Twenty thousand times a year we need a lid for the motor housing of a desk column, a steel box open at the top. Datum: the column's axis at the box's rim.

- Box: x from -44 to 141 mm, 100 mm wide, 2 mm walls. The corners at x = 141 have a 12 mm outer radius.
- The motor's top lies 4 mm below the rim, with M4 holes 10 mm deep at (20, -20) and (-20, 20). The M4 x 10 screws have heads 7.6 mm across and 2.2 high.
- The motor's lead leaves at x = 141, y = 20, through a bushing laid into an open slot. The bushing's top is 5 mm below the rim, and the lid must keep it down.
- The desk's top is 14 mm above the rim. Between them a steel bracket crosses the box, and its flange at x = -23 to -21 comes down to 3 mm above the rim. The bracket is fitted after the lid.
- The lid keeps dust and fingers out, and carries nothing else.

With no load to carry, this is a 2 mm ABS moulding. The plate stays 0.5 mm inside the box's outline, so that it never overhangs the steel. It passes 1 mm under the bracket's flange. That flange stands over the head of the screw at (-20, 20), so the bracket has to come off before the lid can.

A skirt 5 mm deep runs round inside the walls with 0.4 mm of clearance. It locates the lid, and its lower edge comes level with the bushing's top, so the bushing can't climb out of its slot. The skirt is 1.5 mm thick at its root, with a degree of draft on both faces.

The screws go into the motor, which lies 4 mm below the rim. Two round wells reach down to it, 13 mm across outside and 9.5 inside, with 2 mm floors. The lid is pulled onto solid metal instead of bending over a gap. The heads sink below the lid's surface, and 8 mm of each screw is left for the motor's thread. Pins in the mould's cavity form the wells, so no slides are needed.

The model, in OpenSCAD:

```openscad
// Housing lid.

$fn = 96;

CLEAR = [[3, 3.4], [4, 4.5], [6, 6.6]];  // clearance holes
WALL = 2;  // of mouldings
DRAFT = 1;
FOOT = [60, 20, 2.5, 4];  // width, height, wall, corner radius
FOOT_Z = 13;
FOOT_TOP = FOOT_Z + FOOT[1];
RAISED = 10;
STEP = 2;
OUTER = [50, 80, 499];
MIDDLE_Z = FOOT_TOP + STEP + RAISED;
OUTER_Z = MIDDLE_Z + STEP + RAISED;
PLAY = 0.2;
HOUSING_T = 2;
FLOOR_T = 5;
HOUSING_L = 185;
HOUSING_W = 100;
HOUSING_H = 55;
HOUSING_END = 44;
HOUSING_R = 10;
PLATE_Z = OUTER_Z + OUTER[2];  // the outer tube passes through the floor and ends flush with it
HOUSING_Z = PLATE_Z - FLOOR_T;
PLATE = [76, 84, 4];
MOTOR_Z = PLATE_Z + PLATE[2];
GEARBOX = [60, 60, 42];
LID_SCREWS = [[20, -20], [-20, 20]];
LID_SKIRT = 5;

WELL_H = HOUSING_Z + HOUSING_H - MOTOR_Z - GEARBOX[2];

skirt = HOUSING_T + 2 * PLAY;
eps = 0.01;

// Round post from z0 to z1, of radius r at z = 0, narrowing downwards by the draft angle
module post(r, z0, z1, draft = 0) {
    translate([0, 0, z0])
        cylinder(h = z1 - z0, r1 = r + z0 * tan(draft), r2 = r + z1 * tan(draft));
}

// Housing outline from z0 to z1, inset at z = 0
module housing_block(inset, z0, z1, draft = 0) {
    r_front = HOUSING_R + HOUSING_T - inset;
    r_back = 2.5;
    hull()
        for (side = [-1, 1]) {
            translate([HOUSING_L - HOUSING_END - inset - r_front,
                       side * (HOUSING_W / 2 - inset - r_front), 0])
                post(r_front, z0, z1, draft);
            translate([-HOUSING_END + inset + r_back,
                       side * (HOUSING_W / 2 - inset - r_back), 0])
                post(r_back, z0, z1, draft);
        }
}

module lid_skirt() {
    difference() {
        housing_block(skirt, -LID_SKIRT, eps, DRAFT);
        housing_block(skirt + 1.5, -LID_SKIRT - eps, 2 * eps, -DRAFT);
    }
}

module bosses() {
    for (p = LID_SCREWS)
        translate(p)
            post(13 / 2, -WELL_H, eps, DRAFT);
}

module wells() {
    for (p = LID_SCREWS)
        translate([p[0], p[1], WALL])
            post(9.5 / 2, -WELL_H, eps, DRAFT);
}

module screw_holes() {
    for (p = LID_SCREWS)
        translate(p)
            post(lookup(4, CLEAR) / 2, -WELL_H - eps, WALL + eps);
}

module lid() {
    difference() {
        union() {
            housing_block(0.5, 0, WALL);
            lid_skirt();
            bosses();
        }
        wells();
        screw_holes();
    }
}

lid();
```
